When someone pulls on our locker's latched door, the latch tries to twist out of the 1 mm door skin with 4 N·m about an upright axis. This part takes that moment to the door's hinge edge.

Datum: middle of the skin's inner face, x toward the latch, y up, z out toward the room; mm. The latch's barrel, 19 in diameter with upright flats 16 apart, comes through at x 216, y 0. Its nut, 22 across flats and 4 thick, clamps the part to the skin. The hinge edge's inner face is at x −262.5, with a 4 mm rivet at y 0, z −10.

The door's edges turn inward at z −18, as far as x ±248.5, and the part must slip in behind them. Damp air; 1,000 a year.

The moment has to travel almost the whole width of the door, so the part is a long channel: 40 mm wide, 17 mm deep, from the hinge edge to 16 mm past the latch. That depth leaves 1 mm under the turned-in edge, and the far end stops short of the other one.

At the latch hole, its weakest place, 4 N·m gives 4,000 / 203 mm³ = 20 N/mm². The long arm makes the other end easy: 4,000 / 478 is about 8 N, so one rivet through an end tab is enough.

The latch hole repeats the barrel's flatted shape with 1.2 mm of play, so that the closer hole in the door does the locating. The nut sits on the flat between the flanges.

I use 1.5 mm galvanised sheet, laser cut, with both flanges and the tab folded on the brake.

CAD program (OpenSCAD, mm):

```openscad
// Door stiffener.

$fn = 96;
eps = 0.01;

T = 1;  // panels
PLATE = 1.5;  // braces, stacking corners, rails and door stiffener
RELIEF = 0.5;  // a notch reaches this far past a bend
PLATE_NOTCH = 2 * PLATE + RELIEF;
PLAN = 600;  // the locker below
PLAY = 3;  // its play between the stacking corners
POCKET = (PLAN + PLAY) / 2;
DIMPLE_H = 2;
HALF = POCKET - DIMPLE_H;
FLANGE = 30;  // rim of the top, sill, posts and rear flanges
OPEN_X = HALF - FLANGE;
GAP_X = 6;
DOOR_W = 2 * (OPEN_X - GAP_X);
DOOR_D = 20;
LEAF_HOLE = 4.2;
LEAF_HOLE_DEPTH = 11;
LATCH_X = 216;
BARREL_D = 19;
BARREL_AF = 16;
STIFFENER_W = 40;
STIFFENER_H = DOOR_D - 3 * T;
STIFFENER_START = T - DOOR_W / 2;
STIFFENER_END = LATCH_X + 16;
STIFFENER_PLAY = 1.2;  // round the latch's barrel

channel_start = STIFFENER_START + PLATE_NOTCH;
leaf_w = STIFFENER_W - 2 * PLATE_NOTCH;

// Cross-section with its foot at -STIFFENER_H and both upper corners rounded
module side_bends(width, height, radius, over = 0) {
    translate([0, -STIFFENER_H])
        hull() {
            translate([-width / 2, -over])
                square([width, height - radius + over]);
            for (side = [-1, 1])
                translate([side * (width / 2 - radius), height - radius])
                    circle(radius);
        }
}

// Lengthwise section from start to the stiffener's end, with the upper corner at start rounded
module end_bend(start, height, radius, over = 0) {
    length = STIFFENER_END - start + over;
    translate([start, -STIFFENER_H])
        hull() {
            translate([0, -over])
                square([length, height - radius + over]);
            translate([radius, height - radius])
                circle(radius);
            translate([length - radius, height - radius])
                square(radius);
        }
}

// A channel across the inside of the door, under the latch's nut and riveted to the hinge edge
module channel() {
    translate([channel_start, 0, 0])
        rotate([90, 0, 90])
            linear_extrude(STIFFENER_END - channel_start)
                difference() {
                    side_bends(STIFFENER_W, STIFFENER_H, 2 * PLATE);
                    side_bends(STIFFENER_W - 2 * PLATE, STIFFENER_H - PLATE, PLATE, eps);
                }
}

module leaf() {
    rotate([90, 0, 0])
        linear_extrude(leaf_w, center = true)
            difference() {
                end_bend(STIFFENER_START, STIFFENER_H, 2 * PLATE);
                end_bend(STIFFENER_START + PLATE, STIFFENER_H - PLATE, PLATE, eps);
            }
}

// The latch's barrel, through the plate
module flatted(play = 0) {
    translate([LATCH_X, 0, -PLATE - eps])
        linear_extrude(PLATE + 2 * eps)
            intersection() {
                circle(d = BARREL_D + play);
                square([BARREL_AF + play, 2 * BARREL_D], center = true);
            }
}

module leaf_hole() {
    translate([STIFFENER_START - eps, 0, T - LEAF_HOLE_DEPTH])
        rotate([0, 90, 0])
            cylinder(h = PLATE + 2 * eps, d = LEAF_HOLE);
}

difference() {
    union() {
        channel();
        leaf();
    }
    flatted(STIFFENER_PLAY);
    leaf_hole();
}
```
